Eight coils in series, one on each pole of an exciter's fixed ring, form a field of about 30 ohm that a voltage regulator feeds with up to 1.5 A; each must give 450 ampere-turns at that current. The pole is 28 wide and 65 long with 0.5 of paper round it, and from the machine's axis the coil's room begins at 65.5, on a papered shoe 40 wide, and ends at the ring's bore, 85 from the axis. The next poles stand at 45 degrees, the shoes leave a gap of 6.7 between them, and the turns may stand out 18 past either end of the pole, in air that enters at up to 40 °C; with 1,200 machines a year that makes 9,600 coils.

450 ampere-turns at 1.5 A take 300 turns. A mean turn is 222 long, so eight coils hold 533 m of wire. Enamelled copper of 0.63 (0.312 mm²) then gives 0.0172 × 533 / 0.312 = 29 ohm, and the current density is 4.8 A/mm².

The shoe is wider than the coil's opening of 29, so a finished coil won't go on. A needle lays the wire round the papered pole through the gap between the shoes, and varnish fixes it.

The sides are 10.5 thick and 14.5 high, or 152 mm². With its enamel the wire is about 0.7 thick, and 300 × 0.7² = 147 mm² just fits. At this thickness 3.9 remains to the next coil, and the outer corners, 83.8 from the axis, clear the ring by 1.2. The end turns stand 11 past the pole and are rounded by the same 11.

The model, in build123d:

```python
"""Exciter coil."""

from build123d import *

WRAP_T = 0.5
EXCITER_X = (472, 537)
EXCITER_POLE_W = 28
EXCITER_BUILD = 11
EXCITER_COIL_Z = (65, 80)
EXCITER_POLE = (EXCITER_X, EXCITER_POLE_W)
CUT = Mode.SUBTRACT


def centred(size, mid=0):
    return mid - size / 2, mid + size / 2


def grown(span, by):
    return span[0] - by, span[1] + by


def block(xs, ys, zs, r=0, along=None, mode=Mode.ADD):
    """A box between limits, with its edges (or those along one axis) rounded."""
    spans = (xs, ys, zs)
    with BuildPart(mode=Mode.PRIVATE) as box:
        with Locations(Vector(*(sum(span) / 2 for span in spans))):
            Box(*(abs(b - a) for a, b in spans))
        if r:
            fillet(box.edges().filter_by(along) if along else box.edges(), r)
    add(box.part, mode=mode)


def round_pole(pole, build, zs, mode=Mode.ADD):
    ends, width = pole
    block(grown(ends, build), centred(width + 2 * build), zs, build, Axis.Z, mode)


with BuildPart() as coil:
    round_pole(EXCITER_POLE, EXCITER_BUILD, (EXCITER_COIL_Z[0] + WRAP_T, EXCITER_COIL_Z[1]))
    round_pole(EXCITER_POLE, WRAP_T, EXCITER_COIL_Z, CUT)

result = coil.part
```
